An insulating post holds a live M8 stud off an earthed plate. It is cast in epoxy, 28 in diameter and 47 long, with its sides grooved in to 22. Each end needs a threaded metal insert, set flush with the end face as the resin is poured. Both ends use the same one.

- At the foot an M8 bolt enters 10 deep; at the head an M8 stud enters 12 deep.
- The insert must neither turn nor pull out when M8 nuts and bolts are tightened.
- Between the two inserts at least 6 mm of resin must remain, for 400 V and 6 kV impulses.
- At least 3 mm of resin must surround each one.
- Liquid resin must not reach the thread.
- 16,000 a year.

The resin has to grip against both twist and pull. Hexagon bar gives the first for nothing: 13 mm across flats, sawn to 19 mm, it can't turn once cast in. A groove 3 mm wide, cut to 11.4 mm diameter, gives the second, because resin fills it and keys the insert along its axis.

Across its corners the hexagon measures 15 mm, which leaves 3.5 mm of resin at the post's 22 mm waist. Two inserts of 19 mm in a 47 mm post leave 9 mm between them.

The thread is M8, 12 mm deep, one and a half diameters, to suit the stud. The hole is drilled to 17 mm and stays blind, so resin can't come in from the far end.

Free-machining brass C360 suits it: groove, drilling and tapping are done in one chucking, and brass needs no coat.

The part in OpenSCAD (millimetres):

```openscad
// Insulator insert.

$fn = 96;
eps = 0.01;

INSERT = 13;
INSERT_LENGTH = 19;
INSERT_THREAD = 12;
INSERT_NECK = 11.4;
INSERT_GROOVE = [8, 11];
INSERT_DRILLED = 17;

module hexagon(flats) {
    circle(r = flats / 2 / cos(30), $fn = 6);
}

// Hexagon bar with a groove that keys it in the resin.
module insert_blank() {
    start = INSERT_GROOVE[0];
    end = INSERT_GROOVE[1];
    difference() {
        linear_extrude(INSERT_LENGTH) hexagon(INSERT);
        rotate_extrude()
            translate([INSERT_NECK / 2, start])
                square([INSERT - INSERT_NECK / 2, end - start]);
    }
}

difference() {
    insert_blank();
    rotate_extrude()
        polygon([
            [0, -eps],
            [4, -eps],
            [4, INSERT_THREAD],
            [3.4, INSERT_THREAD],
            [3.4, INSERT_DRILLED - 2],
            [0, INSERT_DRILLED]
        ]);
}
```
